If a rubber damper tears, a drone's camera gimbal must not fall. A pin through the middle of the damper catches it: the damper has a 4 mm bore, is 14 mm long over its two end buttons, each 9 mm across, and needs 1.5 mm of free stretch before the pin takes load. Its two necks sit in 6.5 mm holes, one in each of the metal plates that it joins. At the upper end a separate cap, 8 mm across and 3.5 mm thick with an M2 thread right through, rests on the button. One pin alone may have to hold 7.4 N. Two go into each craft, so 200 are needed a year.

In normal flight the pin must do nothing, so it may not touch the damper's bore or limit its stretch. A 3 mm shank leaves 0.5 mm all round. Its length is 14 + 1.5 = 15.5 mm between head and shoulder.

The pin is turned from 7075-T6 in one piece with its head, which is 8 mm across and 1 mm thick. That covers the damper's 4 mm bore by 2 mm on every side. Head and cap are also 1.5 mm wider than the plates' holes, so neither can pass even if a button tears away. The upper end steps down to an M2 stud 3.5 mm long. The cap screws tight against the shoulder, so the free stretch doesn't depend on the fitter. Threadlocker on the stud keeps the cap from shaking loose.

A groove 1.2 mm wide and 1.4 mm across lets the thread run out at the shoulder. It is the weakest section: 7.4 N on 1.54 mm² gives 5 MPa.

The model, in build123d:

```python
"""Safety pin."""

from functools import cache
from build123d import *

DAMPER_H = 9
BUTTON_T = 1
SHEET_T = 1.5
DAMPER_END = DAMPER_H / 2 + SHEET_T + BUTTON_T
PIN_D, PIN_HEAD_D, PIN_CAP_T, PIN_TRAVEL = 3, 8, 3.5, 1.5  # safety pins
PIN_STUD_D, PIN_RELIEF = 2, (1.2, 1.4)  # M2 for the cap; width and diameter of its run-out groove
PIN_L = 2 * DAMPER_END + PIN_TRAVEL
PIN_PROFILE = [(PIN_HEAD_D / 2, -1), (PIN_HEAD_D / 2, 0), (PIN_D / 2, 0), (PIN_D / 2, PIN_L), (PIN_STUD_D / 2, PIN_L),
               (PIN_STUD_D / 2, PIN_L + PIN_CAP_T - 0.25), (PIN_STUD_D / 2 - 0.25, PIN_L + PIN_CAP_T)]
UP = (Align.CENTER, Align.CENTER, Align.MIN)
CUT = Mode.SUBTRACT


def turned(profile, mode=Mode.ADD):
    """Revolves an outline (r, z) that rises along z; a third number is the radius of a convex arc to that point."""
    ends = [(0, profile[0][1])] * bool(profile[0][0]), [(0, profile[-1][1])] * bool(profile[-1][0])
    points = [*ends[0], *profile, *ends[1]]
    with BuildSketch(Plane.XZ) as half:
        with BuildLine():
            for a, b in zip(points, points[1:] + points[:1]):
                RadiusArc(a[:2], b[:2], -b[2]) if len(b) > 2 else Line(a[:2], b)
        make_face()
    revolve(half.sketch, Axis.Z, mode=mode)


@cache
def make_safety_pin():
    with BuildPart() as pin:
        turned(PIN_PROFILE)
        with Locations((0, 0, PIN_L)):
            add(ring(PIN_RELIEF[1], PIN_D, PIN_RELIEF[0]), mode=CUT)
    return pin.part


@cache
def ring(bore_d, outside, length):
    with BuildPart() as part:
        Cylinder(outside / 2, length, align=UP)
        Cylinder(bore_d / 2, length, align=UP, mode=CUT)
    return part.part


result = make_safety_pin()
```
